We need 300 covers a year for the open ends of a robot arm's joints. Each closes a cast housing 116 mm in outside diameter, whose rim is cut at 15° to square. Take the point where the joint's axis meets the rim's plane as zero. Three M3 threads go into the rim, parallel to the axis, on a 103 mm circle at 60°, 180° and 300° from the rim's highest side. Inside, leads arch up to 20 mm above zero, as far as 46 mm from the axis. The cover keeps fingers and dust off a circuit board, must come off for service, and gets knocked now and then. It carries no other load.

At 300 a year a simple two-part mould pays, and it gives a coloured part that needs no paint. ABS takes knocks well. The shape is drawn straight along the axis, so the screw wells and the wall below zero have 1° of draft; above zero the wall leans in by about 5°.

The wall is 2.5 mm. The top lies 26 mm above zero, so the inside is at 23.5 mm in the middle and about 21 mm over the outermost leads, which it clears. The top's edge is rounded, since people brush against it.

Three bosses join the wall over the housing's threads. Each screw seats 4.5 mm above the rim at the bottom of a deep well, so an M3 x 10 enters the metal by 5.5 mm and its head stays out of the way. The cover's edge follows the 15° slant, which also means it fits one way only. A band 4 mm high runs round the edge, and overhangs the casting by 1.5 mm at the rim's lowest side, 1.2 mm at zero's height and 0.9 mm at the highest side. It stands out from the wall by 0.8 mm at the lowest side and by up to 2.7 mm at the highest, where the wall leans in.

The model, in build123d:

```python
"""Large joint cap. z runs along the joint's axis, the brief's zero lies at z = 42, and the rim's highest side faces +x.
BIG and SMALL size whole joints; the cap takes only r, rim, top, edge, cap_pcd and cap_bolt from BIG."""

import math
from functools import cache
from types import SimpleNamespace as Sizes
from build123d import *

SLIP = 0.05
CLEAR = {2: 2.4, 2.5: 2.9, 3: 3.4, 4: 4.5, 5: 5.5, 6: 6.6, 8: 9}
RIM_SLOPE = 15
BRIGHT_RING = 3
STANDOFF = 12
STAR_T = 1.9
WAVE_H = 1.2
DOWEL_SEAT = 0.4
BIG = Sizes(
    name="Large", r=58, wall=4.5, end=63, out=74.85, branch=61, rim=42, top=68, edge=8, cap_pcd=103, cap_bolt=3, spigot=96, spigot_l=14, spigot_bore=76, radial=4, radial_l=12, band=2.5, screws=6, arm_tube=(88.9, 3.175),
    dowel=(5, 12), dowel_turns=(0, 60, 120, 240, 300), register=80, plug_x=46, slack=24, slack_end=2, arch=60.5,
    gear_bore=24, out_boss=0, rib_play=1.5, nest=0, can_thread=5, ring_seat=21, tube_collar=30,
    mouth=104, floor=6, gear=(-50, -30), gear_screws=12, gear_pcd=94, gear_bolt=4, gear_bolt_l=30, out_d=76, out_screws=12, out_pcd=62, out_bolt=5, out_bolt_l=14, flange=4, rib=10, input=(30, 24, 14),
    stator=70, stack=(-19, -1), winding=5, air=51, rotor=40, can=78, bearing=(30, 42, 7), hub=29.4, washer=39, wave_t=0.6, shim=42, clip=(1.5, 3.5), rings=(40, 34), star=52, posts=66, board=86, board_bore=24, tube=(22, 18))
SMALL = Sizes(
    name="Small", r=38, wall=3.5, end=40, out=50.5, branch=44.15, rim=30, top=55, edge=7, cap_pcd=63, cap_bolt=2.5, spigot=60, spigot_l=12, spigot_bore=48, radial=3, radial_l=8, band=1.6, screws=4, arm_tube=(76.2, 2.4),
    dowel=(3, 8), dowel_turns=(0, 90, 270), register=50, plug_x=30.2, slack=15, slack_end=8, arch=50,
    gear_d=62, gear_bore=12, out_boss=2, rib_play=SLIP, nest=5.5, can_thread=5.5, ring_seat=11, tube_collar=17,
    mouth=68, floor=4, gear=(-32, -8), gear_screws=10, gear_pcd=56, gear_bolt=3, gear_bolt_l=30, out_d=38, out_screws=8, out_pcd=27, out_bolt=5, out_bolt_l=12, flange=6.5, rib=5.5, input=(19, 15, 10),
    stator=50, stack=(-1, 13), winding=4, air=35, rotor=26, can=52.8, bearing=(20, 32, 7), hub=19.4, washer=26, wave_t=0.3, shim=28, clip=(1.2, 2.6), rings=(30, 22), star=35, posts=46, board=53, board_bore=15, tube=(11.6, 9))
for size in (BIG, SMALL):
    size.floor_z = size.spigot_l + size.floor - size.out  # the back of the output flange
    size.face = size.floor_z + size.out_boss  # the reducer's output face
    size.out_thread = size.out_bolt_l - size.floor - size.out_boss + 1
    size.rib_z = size.gear[1] + size.flange
    size.shield = size.stack[1] + size.winding + 1.5  # underside of the motor can's end wall
    size.bearing_z = size.shield + 1 - size.nest  # a wrist's rotor bearing lies inside the end winding
    size.can_top = size.bearing_z + 9
    size.star_z = size.can_top + 1
    size.shim_z = size.star_z + STAR_T + WAVE_H
    size.ring_z = size.can_top + 7.5
    size.board_z = size.can_top + STANDOFF
    size.tube_top = size.board_z + 10
    size.dowel_at = [polar((size.spigot + size.spigot_bore) / 4, turn) for turn in size.dowel_turns]
    size.dowel_free = (1 - DOWEL_SEAT) * size.dowel[1]
    size.radial_z = (size.out - size.end - 0.5 + BRIGHT_RING) / 2  # from the shoulder of a spigot
    size.radial_r = size.r - size.band - 0.3 - size.radial
CAP_WALL, CAP_PROUD, CAP_DRAFT, CAP_SEAT, CAP_LIP = 2.5, 0.4, 1, 4.5, (0.8, 4)
UP = (Align.CENTER, Align.CENTER, Align.MIN)
DOWN = (Align.CENTER, Align.CENTER, Align.MAX)
CUT = Mode.SUBTRACT


def tan(degrees):
    return math.tan(math.radians(degrees))


def polar(r, degrees):
    return r * math.cos(math.radians(degrees)), r * math.sin(math.radians(degrees))


def circle(pcd, count, start=0):
    return [polar(pcd / 2, start + 360 * k / count) for k in range(count)]


def outline(corners, plane=Plane.XY):
    """A face through corners (u, v) or (u, v, size): a positive size rounds the corner, a negative one chamfers it."""
    spots, runs = [Vector(c[0], c[1]) for c in corners], []
    for k, corner in enumerate(corners):
        size, p = corner[2] if len(corner) > 2 else 0, spots[k]
        a, b = (spots[k - 1] - p).normalized(), (spots[(k + 1) % len(spots)] - p).normalized()
        half = math.acos(max(-1, min(1, a.dot(b)))) / 2
        back = size / math.tan(half) if size > 0 else -size
        runs.append((p + a * back, p + (a + b).normalized() * (size / math.sin(half) - size) if size > 0 else None, p + b * back))
    edges = []
    for (start, middle, end), after in zip(runs, runs[1:] + runs[:1]):
        if (end - start).length > 1e-6:
            edges.append(Edge.make_line(start, end) if middle is None else Edge.make_three_point_arc(start, middle, end))
        if (after[0] - end).length > 1e-6:
            edges.append(Edge.make_line(end, after[0]))
    face = Face(Wire(edges))
    return plane * (face if face.normal_at().Z > 0 else -face)


def turned(*steps):
    """Half section about z through (diameter, z) or (diameter, z, corner)."""
    return outline([(s[0] / 2, *s[1:]) for s in steps], Plane.XZ)


def level(z):
    return Plane.XY.offset(z)


def across(y):
    """The (x, z) plane at y; it looks toward -y."""
    return Plane.XZ.offset(-y)


def drill(plane, spots, d, depth):
    """Holes into the face that lies on the plane."""
    with Locations(*[plane.location * Pos(*spot) for spot in spots]):
        Cylinder(d / 2, depth, align=DOWN, mode=CUT)


HEADS = {2: (3.8, 1.5), 2.5: (4.5, 2), 3: (5.5, 2.5), 4: (7, 3), 5: (8.5, 4), 6: (10, 5), 8: (13, 6)}  # ISO 4762: head and key


@cache
def make_large_joint_cap():
    return joint_cap(BIG)


def rim_z(size, x):
    return size.rim + x * tan(RIM_SLOPE)


def beyond_rim(size, lift=0):
    """All that lies on the cap's side of a housing's slanted rim."""
    reach = size.r + 12
    return Solid.extrude(outline([(-reach, rim_z(size, -reach) + lift), (reach, rim_z(size, reach) + lift), (reach, 120), (-reach, 120)], across(-reach)), (0, 2 * reach, 0))


def cap_bolts(size):
    return circle(size.cap_pcd, 3, 60)


def cap_hollow(size):
    """The inside of a cap, less its screw bosses, which are joined to the wall."""
    bore = 2 * (size.r + CAP_PROUD - CAP_WALL)
    with BuildPart() as hollow:
        revolve(turned((0, 0), (bore + 2 * size.rim * tan(CAP_DRAFT), 0), (bore, size.rim), (2 * size.r - 8, size.top - 3.5 - CAP_WALL, size.edge - CAP_WALL), (size.r, size.top - CAP_WALL), (0, size.top - CAP_WALL)), Axis.Z)
        with BuildSketch():
            with PolarLocations(size.cap_pcd / 2 + 6, 3, 60):
                SlotCenterToCenter(12, HEADS[size.cap_bolt][0] + 2.8)
        extrude(amount=size.top, taper=-CAP_DRAFT, mode=CUT)
    return hollow.part


def joint_cap(size):
    across_rim, well = 2 * (size.r + CAP_PROUD), HEADS[size.cap_bolt][0] / 2 + 0.3
    with BuildPart() as cap:
        revolve(turned((0, 0), (across_rim + 2 * size.rim * tan(CAP_DRAFT), 0), (across_rim, size.rim), (2 * size.r - 3, size.top - 3.5, size.edge), (size.r, size.top, 2 * size.r), (0, size.top)), Axis.Z)
        with BuildPart(mode=Mode.PRIVATE) as lip:
            with Locations((0, 0, size.rim)):
                Cone(across_rim / 2 + CAP_LIP[0] + size.rim * tan(CAP_DRAFT), across_rim / 2 + CAP_LIP[0] - size.rim * tan(CAP_DRAFT), 2 * size.rim)
            add(beyond_rim(size, CAP_LIP[1]), mode=CUT)
        add(lip.part)
        add(cap_hollow(size), mode=CUT)
        add(beyond_rim(size), mode=Mode.INTERSECT)
        drill(level(size.top), cap_bolts(size), CLEAR[size.cap_bolt], size.top)
        for x, y in cap_bolts(size):
            with Locations((x, y, rim_z(size, x) + CAP_SEAT)):
                Cone(well, well + size.top * tan(CAP_DRAFT), size.top, align=UP, mode=CUT)
    return cap.part


result = make_large_joint_cap()
```
